- Covers the front half of an unmanned helicopter; must come off forward without touching the rotors.
- Datum: mast axis at ground level; y forward, z up.
- Meets the rear cover at y 0. Six M4 screws a side at y 12, z 545 to 885, 68 mm apart, into aluminium strips.
- More M4 screws: one on each shoulder at y 12, one low on each side at y 250, z 318, and five across the chin at y 807, z 313.
- Turning parts sweep a 110 mm radius up to z 1,038.
- A radiator 280 mm wide stands at y 610, z 360 to 620. Its 210 mm fan needs at least 400 cm² of openings.
- Spray cans stand 250 mm from the centre plane.
- A 50 mm fuel cap stands out on one side near y 66, z 588.
- Sun, chemicals, knocks. 40 a year.

This is a deep shape, almost 900 mm from mast to nose. A vacuum-formed sheet would thin badly at the nose, and a hand-laid laminate costs hours for each one. Rotomoulding gives an even wall from one simple mould, which suits forty a year. Polypropylene, 3 mm thick and coloured through, resists the chemicals and bends when knocked. It must be a UV-stabilised grade, as plain polypropylene turns brittle in the sun.

The shell ends at the mast's centre plane with half of a 246 mm collar. Its inside radius is 120 mm, 10 mm clear of the turning parts, and once the fuel cap is off, the shell slides off forward.

Openings are routed afterwards: 12 slots on the brow, 25 on the nose and 4 on each side. The radiator stands between them, and the air passes them in turn, so the nose slots ahead of it must give the 400 cm² by themselves. The upper 15 give only 185 cm², less than the fan's own disc of 346 cm² and 215 cm² short of the need. Ten larger ones in the face of the nose, 30 by 82 mm, add 227 cm² and make it 412 cm². The air leaves behind the radiator, through the 290 cm² of brow and side slots and most of the open belly. One larger opening in a side lets the fuel cap through.

The M4 screws pass 5 mm holes. Over a 340 mm row the plastic grows about 0.4 mm each way for 25 K of warming, and the play takes that up. The chin screws lie 795 mm from the seam's, though. Over that length the plastic outgrows the frame by about 1.7 mm, and round holes at both ends would give only 1 mm. The five chin holes are therefore slots, 5 mm wide and 7 mm long up the slope. About 1.2 mm of the 1.7 mm runs along the slope, where a slot gives 1.5 mm each way; the thin wall bends for the rest. A 12 mm washer under each chin screw's head covers its slot.

The part in CadQuery (millimetres):

```python
"""Front fairing. Here the nose points to -y, against the brief's y; the side called right is the one toward +x, on the left as one faces forward."""

import math
import cadquery as cq

SKIN, SKIN_FOOT, COLLAR_TOP, COLLAR_D, COLLAR_BLEND, SEAM_GAP, SHOULDER_R = 3, 266, 1038, 246, 6, 0.5, 48
SIDE_X, SIDE_Z, SIDE_LEAN = 212, 500, 4  # half width at the seam at that height; above it the sides lean in
SKIRT_X, SKIRT_Z, SKIRT_LEAN = 219, 318, -10  # the same for the cheeks, which tuck under; a screw sits at that height behind the cans
ROOF = [(-218, 994, 70), (150, 965, 60)]
CHIN_FOOT, CHIN_SLOPE, CHIN_LONG = cq.Vector(-784, 291), 44, 128
CHIN_WAY = cq.Vector(-math.cos(math.radians(CHIN_SLOPE)), math.sin(math.radians(CHIN_SLOPE)))
BODY_PROFILE = [(-400, 205, 200), *[(p.x, p.y, r) for p, r in ((CHIN_FOOT, 60), (CHIN_FOOT + CHIN_WAY * CHIN_LONG, 130))], (-902, 466, 80), (-803, 593, 300), (-692, 655, 600), (-338, 784, 110), *ROOF,
                (236, 920, 80), (420, 900, 200), (570, 810, 150), (772, 776, 80), (786, 570, 200), (672, 430, 300), (560, 205, 80)]
SIDE_ROWS = [
    (-1140, 122, 140, 0, 410, 0), (-1020, 102, 114, 0, 414, 0), (-900, 82, 88, 0, 426, 0), (-780, 62, 61, 0, 454, 18), (-660, 43, 34, 0, 484, 34), (-540, 26, 14, 0, 504, 40), (-420, 12, 0, 0, 511, 40), (-300, 4, 0, 0, 506, 37),
    (-180, 0, 0, 0, 494, 33), (-60, 0, 0, 0, 479, 33), (60, 0, 0, 0, 466, 32), (180, 0, 0, 0, 454, 26), (300, 0, 5, 0, 442, 14), (420, 3, 20, 14, 430, 4), (540, 8, 36, 20, 420, 0), (660, 15, 52, 24, 420, 0),
    (780, 27, 70, 26, 420, 0), (900, 44, 90, 28, 420, 0), (1020, 64, 112, 30, 420, 0),
]
FRONT_SLOPE = 38  # brow and upper nose slots are routed square to this slope
FRONT_SLOTS = [  # (y, z) of a row, its columns, and the slot's width and height
    ((-262, 904), (37, 87, 137), (27, 64)), ((-302, 836), (37, 87, 137), (27, 54)),
    ((-700, 646), (0, 42, 84), (24, 60)), ((-764, 609), (0, 42, 84), (24, 54)), ((-825, 560), (0, 42, 84), (24, 56)),
]
NOSE_SLOTS = [((-872, 484), (0, 46, 92), (30, 82)), ((-862, 384), (0, 46, 92), (30, 82))]  # the same for the face of the nose, routed level from ahead
SIDE_SLOT, SIDE_SLOT_Z = (26, 62), 846
FRONT_SIDE_SLOTS = (-50, -99, -148, -197)
SEAM_SCREW_Y, SEAM_SCREWS = 12, (545, 613, 681, 749, 817, 885)
SHOULDER_SCREW_ANGLE = 24
CHIN_SCREW_UP = 32
CHIN_SCREWS = (-80, -58, 0, 58, 80)
CHIN_SLOT = (5, 7)  # width, and length up the slope, as the plastic outgrows the frame
FILLER_OPENING = (-66, 588, 72, 80)
OUTRIGGER_Y = -250


def sin(angle):
    return math.sin(math.radians(angle))


def cos(angle):
    return math.cos(math.radians(angle))


def both(*sizes):
    return sorted({side * size for side in (-1, 1) for size in sizes})


def outline(corners):
    """A wire in the YZ plane through corners (y, z, radius)."""
    face = cq.Face.makeFromWires(cq.Wire.makePolygon([cq.Vector(0, y, z) for y, z, _ in corners], close=True))
    for y, z, radius in corners:
        corner = min(face.Vertices(), key=lambda v: (v.Center() - cq.Vector(0, y, z)).Length)
        face = face.fillet2D(radius, [corner])
    return face.outerWire()


def leaning(z, half_width=SIDE_X, at=SIDE_Z, lean=SIDE_LEAN):
    return half_width - (z - at) * math.tan(math.radians(lean))


SIDE, SKIRT = (SIDE_X, SIDE_Z, SIDE_LEAN), (SKIRT_X, SKIRT_Z, SKIRT_LEAN)


def side_poles(y, side_in, cheek_in, barrel, crest, rise):
    """The right side's control points at one row, from the bottom up: skirt, cheek, ridge, flare and upper side."""
    side = lambda z: leaning(z) - side_in - barrel * ((z - 600) / 300) ** 2
    skirt = [(leaning(z, *SKIRT) - cheek_in, z) for z in (180, 250, 345, 365)]
    hollow = max(skirt[-1][0] + 2, side(crest) + rise - 20) if rise else (skirt[-1][0] + side(crest)) / 2
    ridge = [(hollow, crest - 28), (hollow, crest - 16), (side(crest) + rise, crest - 2), (side(crest) + 0.7 * rise, crest + 16)]
    return [cq.Vector(x, y, z) for x, z in skirt + ridge + [(side(z), z) for z in (crest + 42, crest + 66, 660, 850, 1040)]]


def control_spline(poles):
    """The uniform cubic B-spline of these control points, drawn through its knots."""
    second, second_last = [a * (1 / 4) + b * (7 / 12) + c * (1 / 6) for a, b, c in (poles[1:4], poles[-2:-5:-1])]
    inner = [(a + b * 4 + c) * (1 / 6) for a, b, c in zip(poles[2:], poles[3:], poles[4:-2])]
    return cq.Edge.makeSpline(
        [poles[0], second, *inner, second_last, poles[-1]],
        tangents=[(poles[1] - poles[0]) * 3, (poles[-1] - poles[-2]) * 3],
        parameters=[float(k) for k in range(len(poles) - 2)],
        scale=False,
    )


def fairing_sides(inset):
    """What lies between the two sides, lofted from nose to tail."""
    net = [side_poles(*row) for row in SIDE_ROWS]
    sections = []
    for before, row, after in zip(net, net[1:], net[2:]):
        poles = [(a + b * 4 + c) * (1 / 6) for a, b, c in zip(before, row, after)]
        right = []
        for k, (below, above) in enumerate(zip([poles[0], *poles], [*poles[1:], poles[-1]])):
            out = cq.Vector(0, 1, 0).cross(above - below).normalized()
            square = (after[k] - before[k]).cross(above - below).normalized()
            right.append(poles[k] - out * (inset / out.dot(square)))
        left = [cq.Vector(-p.x, p.y, p.z) for p in reversed(right)]
        sections.append(cq.Wire.assembleEdges([
            control_spline(right),
            cq.Edge.makeLine(right[-1], left[0]),
            control_spline(left),
            cq.Edge.makeLine(left[-1], right[0]),
        ]))
    return cq.Workplane(obj=cq.Solid.makeLoft(sections))


def fairing_form(inset):
    """The whole fairing as one solid: its side view cut to the sides, the shoulders rounded, and the mast collar. inset gives the room inside."""
    profile = outline(BODY_PROFILE)
    if inset:
        profile = profile.offset2D(-inset)[0]
    collar = cq.Workplane("XY", origin=(0, 0, COLLAR_TOP - 100)).circle(COLLAR_D / 2 - inset).extrude(120)
    return (
        cq.Workplane("YZ")
        .add(profile)
        .toPending()
        .extrude(300, both=True)
        .intersect(fairing_sides(inset))
        .faces("%BSPLINE")
        .edges()
        .fillet(SHOULDER_R - inset)
        .union(collar)
        .edges(cq.selectors.BoxSelector((-100, -100, 950), (100, 100, 1000)))  # where the collar meets the roof
        .fillet(COLLAR_BLEND + inset)
    )


def side_plane(y, z, wall=SIDE):
    """On the outside of the right wall where it is flat, facing out."""
    return cq.Plane((leaning(z, *wall), y, z), (0, 1, 0), (cos(wall[2]), 0, sin(wall[2])))


def slope_plane(y, z):
    """On the centre line of the front, facing out."""
    return cq.Plane((0, y, z), (1, 0, 0), (0, -sin(FRONT_SLOPE), cos(FRONT_SLOPE)))


def shoulder_plane(y):
    """On the outside of the right shoulder beside the seam, facing out."""
    (y0, z0, _), (y1, z1, _) = ROOF

    def axis(y):
        z = z0 + ((z1 - z0) * (y - y0) - SHOULDER_R * math.hypot(y1 - y0, z1 - z0)) / (y1 - y0)
        return cq.Vector(leaning(z) - SHOULDER_R / cos(SIDE_LEAN), y, z)

    along = axis(y + 1) - axis(y)
    out = along.cross(cq.Vector(-sin(SHOULDER_SCREW_ANGLE), 0, cos(SHOULDER_SCREW_ANGLE))).normalized()
    return cq.Plane(axis(y) + out * SHOULDER_R, along, out)


def routing_plane(z):
    """Inside the right wall, square to the way its slots are routed."""
    return cq.Plane((leaning(z) - 10, 0, z - 2), (0, 1, 0), (cos(SKIRT_LEAN), 0, -sin(SKIRT_LEAN)))


def chin_plane(rise):
    """On the outside of the chin, facing out."""
    spot = CHIN_FOOT + CHIN_WAY * rise
    return cq.Plane((0, spot.x, spot.y), (1, 0, 0), (0, -sin(CHIN_SLOPE), -cos(CHIN_SLOPE)))


def slot_cutters(plane, columns, wide, high):
    return cq.Workplane(plane).pushPoints([(x, 0) for x in columns]).slot2D(high, wide, 90).extrude(32, both=True)


# The block between seam, foot and collar top that the shell lies in
block = cq.Workplane("XY", origin=(0, -(500 + SEAM_GAP / 2), SKIN_FOOT)).box(600, 1000, COLLAR_TOP - SKIN_FOOT, centered=(True, True, False))
shell = block.intersect(fairing_form(0)).cut(fairing_form(SKIN))

# Cooling slots in the side walls, and the filler opening in the right one
side_slots = slot_cutters(routing_plane(SIDE_SLOT_Z), FRONT_SIDE_SLOTS, *SIDE_SLOT)
shell = shell.cut(side_slots).cut(side_slots.mirror("YZ"))
filler_y, filler_z, filler_wide, filler_high = FILLER_OPENING
shell = shell.cut(slot_cutters(routing_plane(filler_z), [filler_y], filler_wide, filler_high))

# Slots in the front, the nose and the chin
for row, columns, size in FRONT_SLOTS:
    shell = shell.cut(slot_cutters(slope_plane(*row), both(*columns), *size))
for (y, z), columns, size in NOSE_SLOTS:
    shell = shell.cut(slot_cutters(cq.Plane((0, y, z), (1, 0, 0), (0, -1, 0)), both(*columns), *size))
shell = shell.cut(slot_cutters(chin_plane(CHIN_SCREW_UP), CHIN_SCREWS, *CHIN_SLOT))

# Screw holes, the same on both sides
screws = [side_plane(-SEAM_SCREW_Y, z) for z in SEAM_SCREWS] + [side_plane(OUTRIGGER_Y, SKIRT_Z, SKIRT), shoulder_plane(-SEAM_SCREW_Y)]
for plane in screws:
    hole = cq.Workplane(plane).circle(5 / 2).extrude(2 * SKIN, both=True)
    shell = shell.cut(hole).cut(hole.mirror("YZ"))

result = shell
```
